This plate closes a robot joint's motor, holds its rear bearing and carries brake and electronics. From its outer face (z = 0) and axis: the housing's seat is at -6, with an 85 mm bore, 110 mm of room across for the rim and four M3 threads at radius 51, from 45°. The bearing is 37 x 7 mm, backed by a 1.5 mm wave spring; windings end at -13.5. M3 posts with 6 mm studs stand at radius 50 (60°, 180°, 300°), (±7, 27.5), (-44, -14), (-12, -46) and (48, -10), and an M4 heat post at (-30, -24). A sprung 5 mm brake pin slides at radius 26.5, 25°, at least 7.5 mm deep; drawn in, it reaches down to -10.3, and its spring stands at -11.5; it takes 1.1 kN sideways at +3.75. Its bracket's M2.5 screws lie 9 mm further out, 3 mm to each side. Motor leads pass at radius 36, 310°; cables pass beyond radius 46 at 0°. Make 6,000 a year.

Bearing, spring and a 2.5 mm lip behind them need 11 mm of depth, so the middle is 12 mm thick and ends 1.5 mm short of the windings. The rim needs only 6 mm. Both are round, so the plate is turned from 6061-T6 bar, which also leads the heat post's heat into the housing.

An 84.95 mm pilot centres it in the 85 mm bore. Threads are 7.5 mm deep for the 6 mm studs; those outside the pilot run through the rim.

The brake pin runs straight in the aluminium. With 7.5 mm engaged, the blow gives 1,100 / (5 × 7.5) = 29 MPa on average and, with its overhang, about 205 MPa at the hole's mouth, under the alloy's yield of some 275 MPa. The pin's pocket is 11.5 mm deep, with a 2 mm hole through its floor.

A 12 mm notch in the rim passes the cables, and a 10 mm hole the motor leads.

The part in build123d (millimetres):

```python
"""Large rear plate, with its outer face (the brief's z = 0) at z = 38."""

import math
from functools import cache
from build123d import *

SHOULDER_HEIGHT = 122
UPPER_ARM = 408
FOREARM = 376
FOREARM_STEP = 121.5  # from the upper arm back toward the base axis
POSE = (-37, -24, 112, -87, 68, 90)  # from the upright arm
FIT = 0.05
GEAR_FIT = 0.01  # of the pilots that centre the gear's three parts on each other
PRESS, BEARING_PRESS = 0.02, 0.01
RECESS = 5.5  # a flange enters the next piece so far
RIB_ANGLES = (45, 135, 225, 315)
POST_ANGLES = (60, 180, 300)
BRAKE_ANGLE = 25
LEAD_ANGLE = 310  # the motor leads pass the rear plate here
SPANNER_GAP = 5  # between a joint and the next piece
INNER_SEAL_WIDTH = 3
PLATE, PLATE_BOSS, PLATE_THREAD = 6, 12, 7.5  # rear plate: its rim, its middle, its threads
PILOT = 2.5
WAVE = 1.5  # working height of the bearing's wave spring
TUBE_STEP = 0.5
CAM_HUB = 6
GEAR_SINK = 3
BOARD = 1.6
ENCODER_BOARD = 2
NOTCH = 12  # wire way through rear plate and board
NUT = 2.4
ENCODER_Z = 15
DISC, DISC_GAP = 1.5, 1.3  # a code disc faces each side of the encoder board, 0.4 off its sensor
MOTOR_DISC_Z, OUTPUT_DISC_Z = ENCODER_Z - DISC_GAP - DISC, ENCODER_Z + ENCODER_BOARD + DISC_GAP
SHIM = 0.6  # under each disc a pack of 0 to 1.2, chosen by measure in steps of 0.1, sets that gap within 0.1
DISC_SPIGOT = 2.5
HUB_TOP, TUBE_TOP = MOTOR_DISC_Z - SHIM, OUTPUT_DISC_Z + DISC + NUT
DRIVER_Z = 25
HEAT_POST_AT = (-30, -24)
PIN_STEM_D = 5
PIN_POCKET = 11.5
BRACKET_SCREWS = ((9, -3), (9, 3))
ENCODER_HOLES = ((-7, 0), (7, 0))
PITCH = {2.5: 0.45, 3: 0.5, 4: 0.7, 5: 0.8, 6: 1, 8: 1.25, 10: 1.5, 16: 2}
CLEAR = {2.5: 2.9, 3: 3.4, 4: 4.5, 5: 5.5, 6: 6.6, 8: 9, 10: 11}


class Size:
    """Levels and radii that follow from a joint's own sizes."""

    def __init__(self):
        self.land = self.rim - RECESS  # the side face
        self.face = self.land - self.reach  # the output flange's face
        self.mouth = self.face + RECESS  # where the next piece's rim lies
        self.back = self.face + 7  # the coupling screws' heads bear here
        self.ring_face = self.mouth + SPANNER_GAP
        self.inner = self.spline + self.spline_width  # output bearing, inner ring
        self.roller_thread = 3 * self.screw + 1
        self.front = self.brim + self.brim_width  # front plate
        self.front_bearing = self.front + 1
        self.snap_z = self.front_bearing + self.bearing_width + 0.05
        self.cam_hub, self.set_screw_z = self.inner + CAM_HUB, self.inner + CAM_HUB / 2
        self.cam_hub_r = self.cam_screw_r + 3
        self.deck = self.top - PLATE  # the rear plate's seat
        self.rear_bearing = self.top - PILOT - WAVE - self.bearing_width
        self.tube_seat, self.disc_seat, self.tube_end = self.spline - 1.5, self.top + OUTPUT_DISC_Z - SHIM, self.top + TUBE_TOP  # the wire tube's shoulders and its end
        self.tube_neck_r = self.tube_d / 2 - TUBE_STEP
        self.tube_thread = self.tube_end - NUT - SHIM - 0.2
        self.nose = self.spline + INNER_SEAL_WIDTH + 0.2  # of the motor shaft
        self.board_top = self.top + DRIVER_Z + BOARD
        self.shaft_r = self.bearing_bore / 2
        self.end_r, self.journal_r = self.shaft_r - 0.5 + PRESS / 2, self.shaft_r + BEARING_PRESS / 2
        self.nose_r = self.shaft_r - 0.5 - GEAR_FIT / 2  # centres the wave generator
        self.tail = self.top + HUB_TOP - DISC_SPIGOT - 0.1
        self.hub_r = self.shaft_r + 2.5  # the brake star's seat and the nut's thread
        self.star_bore = 2 * self.hub_r + 0.2
        self.clutch_r = self.shaft_r + 7  # hub, washers and nut
        self.nut_flats, self.tube_nut_flats = self.bearing_bore + 11, self.tube_d + 2
        self.root_r, self.pin_r = self.shaft_r + 7.5, self.shaft_r + 14
        self.lead_r = (self.stator_r - self.stator_rim + self.gap_r + 1.3) / 2
        self.board_hole = self.tube_d + 3
        self.notch_x = self.sleeve_r
        self.gear_angles = [self.gear_start + 360 * k / self.gear_screws for k in range(self.gear_screws)]
        self.output_angles = [self.gear_start + 360 * k / self.output_screws for k in range(self.output_screws)]
        self.spline_angles = [self.gear_start + 180 / self.output_screws + a for a in (0, 180)]


class Large(Size):
    name = "Large"
    reach, rim, edge = 140.5, 68, -63.5  # axis to axis; the branch's rim; the barrel's output edge
    barrel_r, neck_r, wall_r, blend, arch = 59.5, 58, 56.3, 3, 28
    lip, cap_top, cap_wall, cap_edge = 47.5, 84, 2.5, 4.5
    crown_r, crown_x, step_r, step = 54.5, 2.4, 53, 6.5
    pilot_r, coupling_r, screw, coupling_length, keyhole = 55.5, 50, 4, 14, 8.5
    side_rings, ring_wall = (18.5, 43), 1.3
    # size 25 hat gear and its crossed roller bearing
    ratio, gear_r, gear_circle_r, gear_screws, gear_start, gear_length = 121, 55, 50, 12, 0, 40
    pitch_r, spline_r, output_r, output_screws, output_length = 31.75, 42.5, 38.5, 16, 25
    spline, spline_width, outer, brim, brim_width = -69, 10, -58, -38, 3
    cam_screw_r, cam_sink, relief = 17, GEAR_SINK, -70.5  # the wave generator's screws, and the room before them in the output flange
    roller_bore_r, roller_r, roller = 34, 44, 4
    web, web_wall = -30, 7
    # motor 85 x 18
    stator_r, stator_rim, gap_r, rotor_bore_r, stack, stack_length, winding = 42.5, 2.2, 31.5, 25.5, 1, 18, 5.5
    sleeve_r, rib_r, lead_way_r, lead_hole, lead_bore, lead_shank = 46, 51, 36, 10, 7.8, 9
    bearing_bore, bearing_d, bearing_width, bearing_ring, seal_d, plate_hub_r = 25, 37, 7, 28.8, 40, 23.5
    snap, snap_wall, snap_groove, spring_bore, spring_sheet, spring_force = 1.5, 2.3, 0.6, 30.6, 0.4, 60
    # At a friction of 0.15 the brake slips at 189 N m at the joint; oiled (0.10) at 126, over the loaded, level arm's 112; at 0.25 at 316, under the coupling's 375.
    slip_waves, slip_sheet, slip_force, slip_free = 4, 0.4, 300, 3
    disc_d, sensor_r, pole, sensor = 34.5, 13.48, 1.5, "iC-MU150"  # the sensor's maker gives these
    tube_d, tube_bore, tail_bush, tube_plate_r, tube_screw_r, bush_bore = 18, 15, 10, 19, 14.5, 4.1
    top, plate_r, post_r = 38, 54.5, 50
    star_r, encoder_y = 25, 27.5
    standoffs = ((-44, -14), (-12, -46), (48, -10))  # the wires are tied to the last
    # on the driver board, x, y and the way each faces: power at the side and at the centre, bus at the side and at the centre, motor, brake, encoders, programming
    sockets = dict(J1=(35, 0, 0), J2=(-25, 25, -45), J3=(39, 15, 0), J4=(17, 20, 0), J5=(-14, -27.5, 0), J6=(8, 42, 60), J7=(-38, 16, 180), J8=(0, 49.2, 90))


class Small(Size):
    name = "Small"
    reach, rim, edge = 102.5, 47.5, -45
    barrel_r, neck_r, wall_r, blend, arch = 38.6, 37.5, 36, 3, 18
    lip, cap_top, cap_wall, cap_edge = 31, 62, 2, 3
    crown_r, crown_x, step_r, step = 34.8, 1.8, 34, 4.5
    pilot_r, coupling_r, screw, coupling_length, keyhole = 36, 31.5, 3, 12, 6.6
    side_rings, ring_wall = (12, 26), 1
    # size 14 hat gear and its crossed roller bearing
    ratio, gear_r, gear_circle_r, gear_screws, gear_start, gear_length = 101, 35, 32, 8, 22.5, 30
    pitch_r, spline_r, output_r, output_screws, output_length = 17.8, 25, 22, 8, 20
    spline, spline_width, outer, brim, brim_width = -51, 6, -43.5, -29.5, 2.5
    cam_screw_r, cam_sink, relief = 10, 0, -54.5
    roller_bore_r, roller_r, roller = 19, 27, 3
    web, web_wall = -23, 6
    # motor 50 x 14
    stator_r, stator_rim, gap_r, rotor_bore_r, stack, stack_length, winding = 25, 1.6, 17.5, 13, -12.5, 14, 4
    sleeve_r, rib_r, lead_way_r, lead_hole, lead_bore, lead_shank = 27.5, 31, 22.3, 7, 4.8, 5.5
    bearing_bore, bearing_d, bearing_width, bearing_ring, seal_d, plate_hub_r = 15, 24, 5, 17.9, 26, 15.5
    snap, snap_wall, snap_groove, spring_bore, spring_sheet, spring_force = 1.2, 1.75, 0.4, 19.6, 0.3, 35
    slip_waves, slip_sheet, slip_force, slip_free = 3, 0.25, 80, 3.2  # it slips at 30 N m at the joint: 20 oiled, 50 at most
    disc_d, sensor_r, pole, sensor = 29, 11.24, 1.28, "iC-MU"
    tube_d, tube_bore, tail_bush, tube_plate_r, tube_screw_r, bush_bore = 10, 7, 6, 13.5, 9.5, 2.8
    top, plate_r, post_r = 19, 34.5, 30.5
    star_r, encoder_y = 19.4, 21.5
    standoffs = ((-25.5, -16.5), (28.5, -10))
    sockets = dict(J1=(19.5, 0, 0), J2=(-17.5, 17.5, -45), J3=(26, 12.5, 0), J4=(10, 14, 0), J5=(-3.5, -20.7, 0), J6=(-4, 29, 0), J7=(-18, 6.5, 160), J8=(0, 29, 90))


LARGE, SMALL = Large(), Small()
SIZES = [LARGE] * 3 + [SMALL] * 3
MOUNT = 776


def polar(r, angle, z=0):
    return r * math.cos(math.radians(angle)), r * math.sin(math.radians(angle)), z


def circle_of(r, angles, z=0, down=False):
    """Places on a bolt circle, with z up or down."""
    return [Pos(*polar(r, a, z)) * Rot(180 * down, 0, 0) for a in angles]


def section(*corners):
    """Half section for a revolve: corners are (r, z), or (r, z, chamfer)."""
    points = []
    for k, corner in enumerate(corners):
        here = Vector(corner[0], 0, corner[1])
        if len(corner) == 2:
            points.append(here)
        else:
            for other in (corners[k - 1], corners[(k + 1) % len(corners)]):
                points.append(here + (Vector(other[0], 0, other[1]) - here).normalized() * corner[2])
    return Face(Wire.make_polygon(points))


def drilled_depth(size, depth):
    return depth + 2 * PITCH[size]


@cache
def tapped(size, depth):
    """A blind tapped hole below z = 0, with its drilled run-out and point."""
    core, end = (size - PITCH[size]) / 2, -drilled_depth(size, depth)
    with BuildPart() as hole:
        revolve(section((0, 0), (size / 2, 0), (size / 2, -depth), (core, -depth), (core, end), (0, end - core * math.tan(math.radians(20)))), Axis.Z)
    return hole.part


def side(s):
    """The frame of the flange that couples to a housing's side face."""
    return Plane((s.reach, 0, 0), x_dir=(0, 0, 1), z_dir=(1, 0, 0)).location


def brake_place(s):
    return Rot(0, 0, BRAKE_ANGLE) * Pos(s.pin_r, 0, s.top)


def encoder_standoffs(s):
    return [(x, s.encoder_y + y) for x, y in ENCODER_HOLES]


@cache
def wire_notch(s):
    with BuildSketch() as notch:
        with Locations((s.notch_x + 10, 0)):
            RectangleRounded(20, NOTCH, 3.5)
    return notch.sketch


def heat_post_places(s, z=0):
    return [Pos(*HEAT_POST_AT, s.top + z)] if s is LARGE else []


def plate_threads(s):
    """The rear plate's tapped holes, by size."""
    posts = circle_of(s.post_r, POST_ANGLES, s.top) + [Pos(x, y, s.top) for x, y in (*encoder_standoffs(s), *s.standoffs)]
    threads = {3: posts, 2.5: [brake_place(s) * Pos(x, y) for x, y in BRACKET_SCREWS], 4: heat_post_places(s)}
    return {size: places for size, places in threads.items() if places}


@cache
def make_rear_plate(s):
    seat, lip, pilot, boss = s.bearing_d / 2, s.bearing_d / 2 - 1.75, s.stator_r - FIT / 2, s.top - PLATE_BOSS
    with BuildPart() as plate:
        revolve(section((seat, boss, 0.4), (pilot, boss, 0.5), (pilot, s.deck), (s.plate_r, s.deck, 0.3), (s.plate_r, s.top, 0.5), (lip, s.top, 0.3), (lip, s.top - PILOT), (seat, s.top - PILOT)), Axis.Z)
        extrude(wire_notch(s), s.top, mode=Mode.SUBTRACT)
        with Locations(*circle_of(s.rib_r, RIB_ANGLES, s.top)):
            Hole(CLEAR[3] / 2)
        with Locations(polar(s.lead_way_r, LEAD_ANGLE, s.top)):
            Hole(s.lead_hole / 2)
        for size, places in plate_threads(s).items():
            with Locations(*places):
                add(tapped(size, PLATE_THREAD), mode=Mode.SUBTRACT)
        with Locations(brake_place(s)):
            Hole(PIN_STEM_D / 2, PIN_POCKET - 0.6)
            CounterBoreHole(1, PIN_STEM_D / 2 - 0.05, PIN_POCKET)
    return plate.part


def chain():
    """Frames of the six housings and of their output flanges, in the pose of the arm."""
    turn = [Rot(0, 0, angle) for angle in POSE]
    shoulder = Pos(0, 0, MOUNT + SHOULDER_HEIGHT)
    out1, in1 = shoulder * Rot(0, 0, 90), shoulder * Rot(0, 0, -90) * turn[0]
    out2 = in1 * side(LARGE)
    in2 = out2 * turn[1].inverse()
    in3 = in2 * Pos(UPPER_ARM, 0, 0) * Rot(0, 0, 180)
    out3 = in3 * turn[2].inverse()
    in4 = out3 * Pos(-FOREARM, 0, -FOREARM_STEP) * Rot(180, 0, 0)
    out4 = in4 * turn[3]
    in5 = out4 * side(SMALL).inverse()
    out5 = in5 * turn[4].inverse()
    in6 = out5 * side(SMALL).inverse()
    return (in1, in2, in3, in4, in5, in6), (out1, out2, out3, out4, out5, in6 * turn[5])


HOUSINGS, OUTPUTS = chain()

result = [make_rear_plate(s) for frame, s in zip(HOUSINGS, SIZES) if LARGE in (s, None)][0]
```
